- Screens a 5 GHz radio circuit from the motion sensors and motor switches near it.
- Soldered down on a circuit board; datum is the board's top face and the centre of the radio circuit.
- Keep free inside: 11 x 11 mm, 1.2 mm high.
- An antenna socket begins 8.5 mm to one side of the centre.
- Another board lies 3.9 mm above datum, and the two can close up by 0.6 mm in a crash.
- The radio's warmth must get out.
- Goes through reflow with the other parts and must lie flat.
- 200,000 a year.

Nickel silver takes solder without plating, and 0.3 mm sheet is stiff enough at this size. At 200,000 a year a die stamps the blank, a cross, and its four arms are folded down as walls.

Folding leaves the corners open, by slits of about 0.85 mm. At 5 GHz the wavelength is 60 mm, so slits and holes of a millimetre or two leak little, and a drawn box with closed corners isn't needed.

The can is 12 x 12 mm outside and 1.7 mm high, which leaves 11.4 x 11.4 x 1.4 mm within. It stays 2.2 mm under the board above, well over the 0.6 mm that a crash takes. The bends have a 0.3 mm inside radius, one sheet thickness. The walls stop short of the corners, so neighbouring folds don't collide.

The radio's warmth leaves mostly through the board's copper, and through the solder into the can, which sheds it from its outside. So the board needs ground copper under the radio, joined to the can's solder pads. Four 1.2 mm holes in the lid let warm air out, but add little: with the air inside 40 °C warmer than outside, their draught carries well under 0.01 W, as friction slows it in such small holes, against some tenths of a watt from such a radio.

CAD program (OpenSCAD, mm):

```openscad
// Shield can.

$fn = 96;

SHIELD = [12, 12, 1.7];
SHIELD_T = 0.3;
SHIELD_VENT = 1.2;
SHIELD_VENT_PITCH = 5;

side = SHIELD[0];
height = SHIELD[2];
t = SHIELD_T;
flat = side / 2 - 2 * t;
eps = 0.01;

// Side wall with its bend, and a short tab that runs into the top
module wall_profile() {
    translate([flat, height - 2 * t])
        intersection() {
            difference() {
                circle(2 * t);
                circle(t);
            }
            square(1);
        }
    translate([flat + t, 0])
        square([t, height - 2 * t]);
    translate([flat - t, height - t])
        square(t);
}

module wall() {
    rotate([90, 0, 0])
        linear_extrude(2 * (flat - t), center = true)
            wall_profile();
}

difference() {
    union() {
        translate([-flat, -flat, height - t])
            cube([2 * flat, 2 * flat, t]);
        for (angle = [0, 90, 180, 270])
            rotate([0, 0, angle])
                wall();
    }
    for (x = [-1, 1], y = [-1, 1])
        translate([x * SHIELD_VENT_PITCH / 2, y * SHIELD_VENT_PITCH / 2, height - t - eps])
            cylinder(h = t + 2 * eps, d = SHIELD_VENT);
}
```
